Two lids on an outdoor timer are pushed shut by torsion springs, one at each end of each hinge. This is the right-hand one, seen from the front; each timer has two, so 400,000 are needed a year.

- Pin through the coils: 2 mm across.
- Pocket in the lid: 7.4 mm long along the pin.
- Fixed end: bears on top of a rib on the case, whose face lies 1.75 mm below the pin's axis. The rib is 1.8 mm high, on a front face 6 mm behind the axis.
- Moving end: an eye in the lid, 1.3 x 1.1 mm, centred 3.2 mm below and 1.2 mm behind the axis, through the 2.4 mm wall at the pocket's inner end.
- Motion: the lid opens up to 105 degrees.
- Moment: at least 2 N mm per spring with the lid shut and all play taken up.
- Rain and condensation.

Stainless spring wire stands the wet. I take 0.5 mm wire on a mean diameter of 3 mm, an index of 6, which coils without trouble.

With 8.75 coils the rate is about 0.12 N mm per degree. A preload of 35 degrees gives 4 N mm; play in the eye and on the pin takes some of it, and over 2 N mm should remain. The leg's free angle needs a tolerance, since a few degrees count.

The coils are 7.1 mm long over the wire and fit the 7.4 mm pocket. Opening winds them tighter: at 105 degrees the bore shrinks from 2.5 to about 2.4 mm and still clears the pin. The wire then carries about 1,400 MPa in bending, which calls for hard-drawn wire.

One straight leg, 5.6 mm long, runs back to the case's rib. The other is 3.3 mm long and turns into a 2 mm hook for the eye.

Fitted with the lid shut, the spring has its legs 90 degrees apart. Coiled to that shape it would have no preload and give no moment on the shut lid, where 2 N mm is needed. So it is coiled with the legs 55 degrees apart, the hooked one turned 35 degrees from straight down toward the case. That leaves 8.65 coils; fitting winds them up to the 8.75. The model shows the spring free, as it is coiled.

The model, in CadQuery:

```python
"""Right lid spring. About the x axis: a leg back to the shell's rib, the coils, and a hooked leg down into the lid. Drawn free, as coiled; fitted, with the lid shut, the hooked leg points straight down. hand: 1 right, -1 left."""

import cadquery as cq

WIRE, COIL_R, COILS, COIL_PITCH, LID_LEG = 0.5, 1.5, 8.75, 0.75, 3.3
SHELL_LEG = 5.6
HOOK = 2
HOOK_R = 1
PRELOAD = 35  # degrees, from free to fitted with the lid shut
hand = 1

end = -hand * COILS * COIL_PITCH
free_coils = COILS - PRELOAD / 360

shell_leg = cq.Edge.makeLine(cq.Vector(0, -COIL_R, -SHELL_LEG), cq.Vector(0, -COIL_R, 0))
coils = cq.Wire.makeHelix(COILS * COIL_PITCH / free_coils, COILS * COIL_PITCH, COIL_R, lefthand=hand < 0).moved(
    cq.Plane(origin=(0, 0, 0), xDir=(0, -1, 0), normal=(-hand, 0, 0)).location
)
lid_leg = (
    cq.Workplane("XY", origin=(0, 0, -COIL_R))
    .moveTo(end, 0)
    .lineTo(end, -LID_LEG + HOOK_R)
    .tangentArcPoint((end - hand * HOOK_R, -LID_LEG), relative=False)
    .lineTo(end - hand * HOOK, -LID_LEG)
    .wire()
    .rotate((0, 0, 0), (1, 0, 0), PRELOAD)  # toward the case
    .val()
)
path = cq.Wire.assembleEdges([shell_leg, *coils.Edges(), *lid_leg.Edges()])

result = (
    cq.Workplane("XY", origin=(0, -COIL_R, -SHELL_LEG))
    .circle(WIRE / 2)
    .sweep(path, isFrenet=True, transition="transformed")
)
```
